In a delivery robot each drive wheel hangs on a swinging arm. A rubber washer beside the arm ends its swing, up and down, by landing on fixed plates. This part carries the washer.

- The arm is aluminium, 19.05 mm thick, with a reamed 13.97 mm bore right through. Its inner face is the datum.
- The washer has a 15 mm bore, is 26 mm across and 14 mm thick. Its middle stands 11.5 mm out from the datum, and it must not work off.
- Only rubber may touch the plates, also when squeezed by 3 mm.
- A wheel turns 9 mm beyond the arm's far face.
- Worst load: the laden robot, 57 kg, lands on one wheel at 2.5 g, so 1,400 N. The arm's lever makes that 2,060 N on the washer, across the axis.
- The place is dusty, sometimes damp, and out of reach once assembled.
- 2,000 are needed a year.

The load bends the part where it enters the arm, so it is a solid pin with one end pressed in. The spigot is 14.02 mm, 0.05 tight in the bore, and grips over 15 mm. It ends 1 mm short of the arm's far face.

A relief of 13.4 mm diameter, 2 mm long, lets the shoulder seat flat on the arm. It is also the weakest section. At its far end the lever is 13.5 mm: 2,060 N x 13.5 mm over 236 mm³ gives 118 MPa. C45 bar of this size yields at 305 MPa or more, which leaves room for the notch.

Outside the arm the pin is 16 mm, so the 15 mm washer grips it. A 19.05 mm head stops the washer coming off and stays 3.5 mm under the rubber's rim.

The head keeps the bar's own size. The pin is turned in one set-up, parted off, tumbled and blackened.

The part in build123d (millimetres):

```python
"""Stop pin. Pressed into the arm up to its shoulder at z = 0; the head keeps the rubber washer on."""

from build123d import *

UP = (Align.CENTER, Align.CENTER, Align.MIN)
DOWN = (Align.CENTER, Align.CENTER, Align.MAX)
ARM_X = 143
ARM_T = 19.05
WASHER_X = 122
WASHER_T = 14
SPIGOT_D, SPIGOT_OVER, SPIGOT_L, SPIGOT_LEAD, RELIEF_D, RELIEF_W = 14, 0.02, 18, 1, 13.4, 2
STOP_PIN_X, STOP_PIN_D, STOP_HEAD_D, STOP_HEAD_T = ARM_X - ARM_T / 2, 16, 19.05, 3
STOP_PIN_L = STOP_PIN_X - WASHER_X + WASHER_T / 2

with BuildPart() as p:
    Cylinder(STOP_PIN_D / 2, STOP_PIN_L, align=DOWN)
    with Locations((0, 0, -STOP_PIN_L)):
        Cylinder(STOP_HEAD_D / 2, STOP_HEAD_T, align=DOWN)
    Cylinder(RELIEF_D / 2, RELIEF_W, align=UP)
    with Locations((0, 0, RELIEF_W)):
        Cylinder((SPIGOT_D + SPIGOT_OVER) / 2, SPIGOT_L - RELIEF_W, align=UP)
    chamfer(p.edges().sort_by(Axis.Z)[-1], SPIGOT_LEAD)

result = p.part
```
